- Purpose: the robot's half of a charging joint. The dock's sprung pin presses on it and passes 20 A at up to 29.2 V.
- Datum: the centre of the contact area, on the wall behind it.
- Pin: round, 6 mm across. It arrives within ±4 mm sideways and ±10 mm in height, and reaches 15 mm past the mouth of the recess.
- Nylon block: a recess 17 wide × 53 high and 15 deep, with a 4 mm wall at its back. The wall has a 4.5 mm hole 16 below the datum, and an 11 mm opening 16 above it for the lead's M4 ring terminal.
- A second contact stands 30 mm to the side.
- Indoors, docking several times a day; the surface must stay clean enough to conduct.
- Two per robot, 100 a year.

The pin's scatter sets the face. It needs 2 × (4 + 3) = 14 mm of width, so I make the plate 16 mm wide. It is 52 mm high, to fill the recess. The two threads are 32 mm apart, so their edges start 14 mm from the centre, and the pin's edge never gets past 13.

Brass C260, laser-cut 5 mm thick, takes an M4 thread directly and conducts well: the 16 mm from pin to terminal loses about 5 mW at 20 A. Nickel plating keeps the surface from tarnishing.

The lower thread holds the plate to the wall. The upper one clamps the ring terminal straight onto the brass, so no nylon can creep inside the electrical joint. At 5 mm thick the face lies 10 mm deep, within the pin's reach, and a flat metal object wider than the recess can't bridge both contacts. Corners are rounded to 3 mm.

CAD program (CadQuery, mm):

```python
"""Charging contact."""

import cadquery as cq

SIDES = (1, -1)
CONTACT_SIZE = (16, 52, 5)
CONTACT_HOLES = 32

contact = (
    cq.Workplane("XY")
    .box(*CONTACT_SIZE, centered=(True, True, False))
    .edges("|Z")
    .fillet(3)
    .faces(">Z")
    .workplane(origin=(0, 0, CONTACT_SIZE[2]))
    .pushPoints([(0, s * CONTACT_HOLES / 2) for s in SIDES])
    .hole(4)
)

result = contact
```
